- 900 a year.
- Closes the outer end of a wheel-bearing housing, in a shop full of grinding dust.
- Datum: the housing's flat outer face. Its bore is 90 mm H7, with four M8 threads on a 106 mm circle, 20 mm deep.
- A dressed weld runs round the housing at up to 130 mm diameter and should be hidden.
- In one place the cover also holds the bearing's outer ring, whose face is 3.4 mm inside the datum. A few tenths of play are wanted. Axial thrust is up to 3 kN.
- In the other the ring must keep 2 mm of free movement. Its face is 5 mm inside the datum.
- The shaft's end, 50 mm in diameter with a circlip of up to 65 mm, sticks out up to 3.5 mm past the datum and turns.
- The bearing has its own seals.

One cover can serve both places. A spigot 3 mm long leaves 0.4 mm to the bearing that must be held, and 2 mm to the one that must float.

The spigot needs turning anyway, so the whole piece is turned from S235 bar and then drilled. At 89.92 mm the spigot slips into the H7 bore and centres the cover. Its ring is hollowed to 80 mm, so it touches only the bearing's outer ring. The hollow goes on 5 mm past the seating face, which leaves 1.5 mm in front of the turning shaft end. With 9 mm thickness, 4 mm of wall remain there.

An outside diameter of 132 mm just covers the weld. Four 9 mm holes take the M8 bolts; 3 kN of thrust is only 0.75 kN on each. The bearing is sealed, so no gasket groove is needed. Small chamfers ease the spigot in and take the sharp edge off the rim.

CAD program (OpenSCAD, mm):

```openscad
// Bearing cover.

$fn = 192;

COVER_D = 132;
COVER_T = 9;
COVER_PCD = 106;
COVER_BOLT = 8;
COVER_SPIGOT = 3;
COVER_ROOM = 80;
COVER_RECESS = 5;
BEARING_OD = 90;
LEAD_IN = 1;

SPIGOT_D = BEARING_OD - 0.08;

eps = 0.01;

// A round piece, from the (diameter, z) corners of its half section.
module turned(points) {
    rotate_extrude()
        polygon([for (p = points) [p[0] / 2, p[1]]]);
}

module bolt_circle(diameter, count, start = 0) {
    for (k = [0 : count - 1])
        rotate([0, 0, start + 360 * k / count])
            translate([diameter / 2, 0, 0])
                children();
}

module cover() {
    difference() {
        turned([
            [0, COVER_T],
            [COVER_D - 2 * LEAD_IN, COVER_T],
            [COVER_D, COVER_T - LEAD_IN],
            [COVER_D, 0],
            [SPIGOT_D, 0],
            [SPIGOT_D, LEAD_IN / 2 - COVER_SPIGOT],
            [SPIGOT_D - LEAD_IN, -COVER_SPIGOT],
            [COVER_ROOM, -COVER_SPIGOT],
            [COVER_ROOM, COVER_RECESS],
            [0, COVER_RECESS]
        ]);
        bolt_circle(COVER_PCD, 4)
            translate([0, 0, -eps])
                cylinder(h = COVER_T + 2 * eps, d = COVER_BOLT + 1);
    }
}

cover();
```
